On a press brake, a guide block on each cylinder carries a roller that runs along the ram's edge. The roller needs 0.3 mm of play, but welded and machined parts add up differently on every machine. This part goes between block and cylinder and makes up the difference.

Measured from the roller's middle, y across and z up:

- The block's back is flat, y = ±75 and z = ±70. The cylinder's face is larger.
- Four M12 screws pass through, at y = ±60, z = −30 and +50, and clamp the joint.
- The gap is nominally 2 mm; the fitter picks the final thickness.
- A cover lies on the block's front at y = −75, so nothing may stand out there.
- The block must stay square to the cylinder.
- Oil is present.
- Two per machine, 80 a year.

Every tenth of thickness moves the roller a tenth toward the ram, so thickness is the only size that matters. Cold-rolled DC01 sheet is flat, and the fitter can swap one plate for another. But the stock gauges here are 1.5, 2 and 2.5 mm, and the nearest can be 0.25 mm out, which is nearly all of the play. So the fitter takes the gauge below the measured gap, makes up the rest with steel shim foil, 0.1 and 0.2 mm thick and cut to the same outline, and checks the stack with a micrometer.

I cover the block's whole back, 150 x 140 mm. Washers at the four screws would leave the block on small pads, and any difference between them would tip it. Whole sheets keep both faces parallel.

The nominal plate is 2 mm thick. Its holes are 13.5 mm, the normal clearance for M12. The block's are the same, so the shim can slip up to 1.5 mm out of the block's front and hold the cover off; the fitter sets the two flush before tightening the screws. Corners have a 2 mm radius. Laser cutting gives outline and holes in one pass, in any thickness, without a tool. Both faces are then deburred, as a burr would add to the thickness and hold the joint open. The steel stays bare, as paint would add to the thickness and creep under the screws.

CAD program (FreeCAD, mm):

```python
"""Guide shim. Chosen at assembly: it sets the roller's play on the ram's edge.

x = 0 lies on the cylinder's face, with the block toward -x; y and z are measured from the roller's middle.
"""

import FreeCAD as App
import Part
from FreeCAD import Vector

LEFT = Vector(-1, 0, 0)
CLEAR = {4: 4.5, 5: 5.5, 6: 6.6, 8: 9, 10: 11, 12: 13.5, 16: 17.5, 20: 22, 24: 26}  # ISO 273 medium
GUIDE_W = 150
GUIDE_H = 140
GUIDE_SHIM_T = 2
GUIDE_SCREWS = [(y, z) for y in (-60, 60) for z in (-30, 50)]


def opening(places, way, d, depth):
    """A round opening that is cut with the outline."""
    return [Part.makeCylinder(d / 2, depth, Vector(*at), way) for at in places]


p = Part.makeBox(GUIDE_SHIM_T, GUIDE_W, GUIDE_H, Vector(-GUIDE_SHIM_T, -GUIDE_W / 2, -GUIDE_H / 2))
corners = [e for e in p.Edges if e.BoundBox.XLength > GUIDE_SHIM_T / 2]
p = p.makeFillet(2, corners)
p = p.cut(opening([(0, y, z) for y, z in GUIDE_SCREWS], LEFT, CLEAR[12], GUIDE_SHIM_T))

result = p
Part.show(result)
```
